Opening one pole of an indoor 480 V, 100 A switch draws an arc from the blade's tip. Five of these parts, stacked in front of one another, split and cool it. Sizes in mm from the blade's pivot axis, with the closed blade pointing up.

- Blade: 3 thick. Its tip sweeps a radius of 63.3, from upright to 50° forward, and passes through all five parts.
- Position: each lies in an upright plane square to the blade's sides, the first 7 in front of the axis, the others at 7 pitch.
- Holders: two fibre cheeks 1.5 thick, inner faces 25.4 apart, with slots 12.2 high and 1.6 wide centred 60 above the axis.
- Room: 1.1 outside each cheek; a fin of the cover begins 73.5 above the axis.
- The stack must hold together under the arc's gas pressure.
- Yearly need: 45,000.

Steel is needed because the arc's magnetic field pulls it into a notch in magnetic metal, where the plates break it into short pieces and take its heat. At 45,000 a year a blanking die pays, so the plate is a flat blank of 1.5 mm DC01, zinc plated.

The body is 25.4 x 26 mm. It fills the space between the cheeks and ends 0.5 mm short of the cover's fin.

The notch is 12 mm wide at its mouth, to let the blade in, and narrows over 7 mm to 5.6 mm. That leaves 1.3 mm on each side of the blade. It is 20 mm deep, and the tip stays about 4 mm short of its floor even at the first plate.

A 12 mm tab on each side passes through the cheek and is spread outside it to 14 mm wide and 1 mm high. It can't draw back through the 12.2 mm slot, and the stack needs no screws.

CAD program (CadQuery, mm):

```python
"""Arc plate. Its tabs pass through the cheeks and are spread outside them.
The origin is the middle of the plate's rear face, 60 above the blade's pivot axis; +Y points up and +Z forward."""

import cadquery as cq

CLIP_T = 1.5
CLIP_FOOT = 19
ARC_T = 1.5
ARC_HALF = CLIP_FOOT / 2 + 2 * CLIP_T + 0.2
ARC_L = 26
ARC_TAB = 12
ARC_STAKE = (1, 14)

staked = True

half, end, (high, wide) = ARC_HALF, ARC_L / 2, ARC_STAKE
tabs = 2 * (half + ARC_T + (0 if staked else high * wide / ARC_TAB))
plate = (
    cq.Workplane("XY")
    .rect(2 * half, ARC_L)
    .extrude(ARC_T)
    .union(cq.Workplane("XY").rect(tabs, ARC_TAB).extrude(ARC_T))
)
if staked:
    plate = plate.union(
        cq.Workplane("XY")
        .rarray(2 * (half + ARC_T) + high, 1, 2, 1)
        .rect(high, wide)
        .extrude(ARC_T)
    )

slot = (
    cq.Workplane("XY")
    .polyline([(-6, -end), (6, -end), (2.8, -end + 7), (2.8, 7), (-2.8, 7), (-2.8, -end + 7)])
    .close()
    .extrude(ARC_T)
    .edges("|Z")
    .edges(">Y")
    .fillet(2.5)
)

result = plate.cut(slot)
```
